Lithium cells keep a robot's position memory alive. They sit on a tray that a fitter draws out through the rear panel, with the power on. This part closes that opening and brings the tray with it.

Positions are (across, up) in mm on the panel's outer face:
- Opening: −41.5 to 25.5 across, 21 to 50 up.
- Panel threads: M3 at (−32, 55) and (16, 55).
- Tray: its upright lies behind this part, with M3 threads at (−22, 34) and (6, 34). With board and cells it weighs about 0.25 kg, centred 55 mm inside, and has no other support.
- Keep clear of a screw head 7 across at (−48, 20), an air union 16.2 across at (38, 36), and socket flanges from 61.5 up.
- Protection IP40.

Two screws should free hatch and tray together, so the tray is screwed to the hatch and the hatch to the panel. That needs only a flat plate: 2 mm DC01, laser-cut and zinc-plated, 72 × 41.5 mm, with four 3.4 mm holes.

It laps the opening by 2.5 mm at the sides and bottom. More would run into the neighbouring screw head, which is now 0.9 mm from the rounded corner. At the top it laps 10 mm, to take the panel screws, and ends 1.5 mm under the nearest socket flange.

The hanging tray gives 0.25 × 9.81 × 0.055 = 0.13 N m. It tips the hatch about its top edge, 5 mm above the screws, so the two M3 share about 27 N.

The model, in build123d:

```python
"""Battery hatch."""

import math
from collections import namedtuple
from build123d import *

CUT = Mode.SUBTRACT
CENTRE = ((0, 0),)
PITCH = {2.5: 0.45, 3: 0.5, 4: 0.7, 5: 0.8, 6: 1, 8: 1.25, 10: 1.5, 12: 1.75}
CLEAR = {2.5: 2.9, 3: 3.4, 4: 4.5, 5: 5.5, 6: 6.6, 10: 11}
LEAD_IN = 0.4


def polar(r, angle, about=(0, 0)):
    return about[0] + r * math.cos(math.radians(angle)), about[1] + r * math.sin(math.radians(angle))


def point(axis, level, spot=(0, 0)):
    """A spot gives the other two of x, y, z, in that order."""
    k = "XYZ".index(axis[-1])
    return Vector(*spot[:k], level, *spot[k:])


def heading(way):
    return point(way, -1 if way[0] == "-" else 1)


def seat(way, level, spot=(0, 0), angle=0):
    """A place on a face: its z points out of the face, its x at that angle among the face's spots."""
    return Plane(point(way, level, spot), x_dir=point(way, 0, polar(1, angle)), z_dir=heading(way)).location


class Holes(namedtuple("Holes", "way level spots d depth kind turn", defaults=["plain", 0])):
    """Like holes in the face that looks that way, turned about z by turn. kind: plain, flat, reamed, bored, tapped, tapped flat or tapped through."""

    def seats(self, lift=0):
        return [Rot(0, 0, self.turn) * seat(self.way, self.level, s) * Pos(0, 0, lift) for s in self.spots]

    def threads(self):
        return [{"male": False, "d": self.d, "pitch": PITCH[self.d], "from": a.position, "to": b.position} for a, b in zip(self.seats(), self.seats(-self.depth))]

    @property
    def floor(self):
        return self.level + (self.depth if self.way[0] == "-" else -self.depth)

    @property
    def pilot(self):
        """Diameter and full depth of the drill that goes first."""
        if self.kind.startswith("tapped"):
            return round(self.d - PITCH[self.d] + 0.001, 1), self.depth + 2 * PITCH[self.d] * (self.kind != "tapped through")
        return (self.d - (0.2 if self.d > 4 else 0.1), self.depth + 1) if self.kind == "reamed" else (self.d, self.depth)


def circles(d, spots=CENTRE):
    with BuildSketch(mode=Mode.PRIVATE) as s:
        with Locations(*spots):
            Circle(d / 2)
    return s.sketch


def oblong(u0, u1, v0, v1, r=0):
    with BuildSketch(mode=Mode.PRIVATE) as s:
        with Locations(((u0 + u1) / 2, (v0 + v1) / 2)):
            RectangleRounded(u1 - u0, v1 - v0, r) if r else Rectangle(u1 - u0, v1 - v0)
    return s.sketch


def polygon(points):
    """Corners (u, v), or (u, v, radius) where they are rounded."""
    with BuildSketch(mode=Mode.PRIVATE) as s:
        with BuildLine():
            Polyline(*[p[:2] for p in points], close=True)
        make_face()
        for u, v, r in (p for p in points if any(p[2:])):
            fillet(s.vertices().sort_by_distance((u, v, 0))[0], r)
    return s.sketch


def drill(*patterns, at=Location()):
    tools = []
    for h in patterns:
        (d, deep), r = h.pilot, h.d / 2
        outline = [(0, 0), *([(r + LEAD_IN, 0), (r, -LEAD_IN)] if h.kind == "bored" else [(r, 0)]), (r, -h.depth)]
        outline += [(d / 2, -h.depth), (d / 2, -deep), (0, -deep - 0.3 * d * (h.kind != "tapped flat"))] if deep > h.depth else [(0, -h.depth)]
        tool = revolve(Plane.XZ * polygon(outline), Axis.Z, mode=Mode.PRIVATE).solid()
        tools += [at * place * Rot(0, 0, 97) * tool for place in h.seats()]
    add(tools, mode=CUT, clean=False)


CONNECTOR_PLATE = 3
TRAY_Y = -8
TRAY_LEVEL = 22
TRAY_THICKNESS = 3
HATCH_OPENING, HATCH_LAP, HATCH_TOP, HATCH = (TRAY_Y - 33.5, TRAY_Y + 33.5, TRAY_LEVEL - 1, 50), 2.5, 60, 2
hatch_taps = Holes("-Z", 0, [(TRAY_Y + side * 24, HATCH_TOP - 5) for side in (-1, 1)], 3, CONNECTOR_PLATE, "tapped through")
tray_taps = Holes("+Y", 0, [(-14, 12), (14, 12)], 3, TRAY_THICKNESS, "tapped through")
tray_screw_spots = [(TRAY_Y + u, TRAY_LEVEL + v) for u, v in tray_taps.spots]


def blank(outline, *openings):
    with BuildSketch(mode=Mode.PRIVATE) as s:
        add(outline)
        for opening in openings:
            add(opening, mode=CUT)
    return s.sketch


def plate(sketch, thickness, *patterns):
    with BuildPart() as p:
        extrude(sketch, amount=thickness, dir=heading("+Z"))
        if patterns:
            drill(*patterns)
    return p.part


def battery_hatch_blank():
    right, left, low, _ = HATCH_OPENING
    return blank(oblong(right - HATCH_LAP, left + HATCH_LAP, low - HATCH_LAP, HATCH_TOP, 4), circles(CLEAR[3], hatch_taps.spots + tray_screw_spots))


result = plate(battery_hatch_blank(), HATCH)
```
